The lid of a spin coater needs a soft seat on the bowl's ledge. Two pieces share the circle, and this one covers the half with the lock. Radii are from the bowl's axis.

- The ledge is flat from 232.5 to 268 mm. A loose ring covers it out to 237.5 mm.
- The lid lands from 241 to 266 mm, 2 mm above the ledge.
- A 24 mm round socket stands up through the ledge at 255.4 mm radius, 55° from the middle of this half.
- Liquid must drain between the two pieces, at both ends of the dividing diameter. On this side of it, a tube reaches 24 mm from that diameter at one end and a sensor housing 18 mm at the other.

The lid presses with some 20 N at most, spread over both pieces. Expect resist, PGMEA and acetone. 60 a year.

EPDM stands PGMEA and acetone, and a flat seat needs no more than cutting from 2 mm sheet.

The band runs from 240 to 268 mm radius. That covers the lid's landing with 1 mm to spare inside and 2 mm outside, and stays 2.5 mm clear of the loose ring. Both ends stop 27 mm short of the dividing diameter, which clears the tube by about 3 mm and leaves the drain open.

Around the socket there is a notch 25 mm wide, half a millimetre clear on each side. It is open to the outer edge, so the gasket can be laid from the side and no thin strip is left outside the socket. About 3 mm of rubber remains on the inner side. That bridge is weak in the hand, but once the gasket is glued down it carries almost nothing.

The model, in FreeCAD:

```python
"""Lock gasket. The half of the lid's seat that is notched round the lock's socket."""

import math
import FreeCAD as App
import Part
from FreeCAD import Vector

GASKET_IN, GASKET_OUT, GASKET_T = 240, 268, 2
GASKET_GAP, GASKET_TURN = 54, 48  # the ledge drains into the bowl between the two halves, at hinge and sensor
RIM_SCREW_R = 254
FRONT_SCREW_TURN = -97
SOCKET_D = 24
SOCKET_OFF = 1.8
HINGE_TURN = 42


def polar(radius, angle):
    return Vector(radius * math.cos(math.radians(angle)), radius * math.sin(math.radians(angle)), 0)


U = polar(1, HINGE_TURN)
SOCKET_AT = polar(RIM_SCREW_R, FRONT_SCREW_TURN) - U * SOCKET_OFF  # from the axis of the lid


def make_lid_gasket():
    """Half of a soft seat for the lid, and no seal: the exhaust draws air inward here, as it does through the vents in the lid."""
    ring = Part.makeCylinder(GASKET_OUT, GASKET_T).cut(Part.makeCylinder(GASKET_IN, GASKET_T))
    half = Part.makeBox(2 * GASKET_OUT, GASKET_OUT, GASKET_T, Vector(-GASKET_OUT, GASKET_GAP / 2, 0))
    return ring.common(half)


# the notch is round at the socket and open to the outside
centre = App.Rotation(Vector(0, 0, 1), -(GASKET_TURN + 180)).multVec(SOCKET_AT)
r = (SOCKET_D + 1) / 2
arc = Part.Arc(Vector(0, r, 0), Vector(-r, 0, 0), Vector(0, -r, 0)).toShape()
sides = Part.makePolygon([Vector(0, -r, 0), Vector(SOCKET_D, -r, 0), Vector(SOCKET_D, r, 0), Vector(0, r, 0)])
notch = Part.Face(Part.Wire([arc] + sides.Edges)).extrude(Vector(0, 0, GASKET_T))
notch.Placement = App.Placement(
    centre, App.Rotation(Vector(0, 0, 1), math.degrees(math.atan2(centre.y, centre.x)))
)

result = make_lid_gasket().cut(notch)
Part.show(result)
```
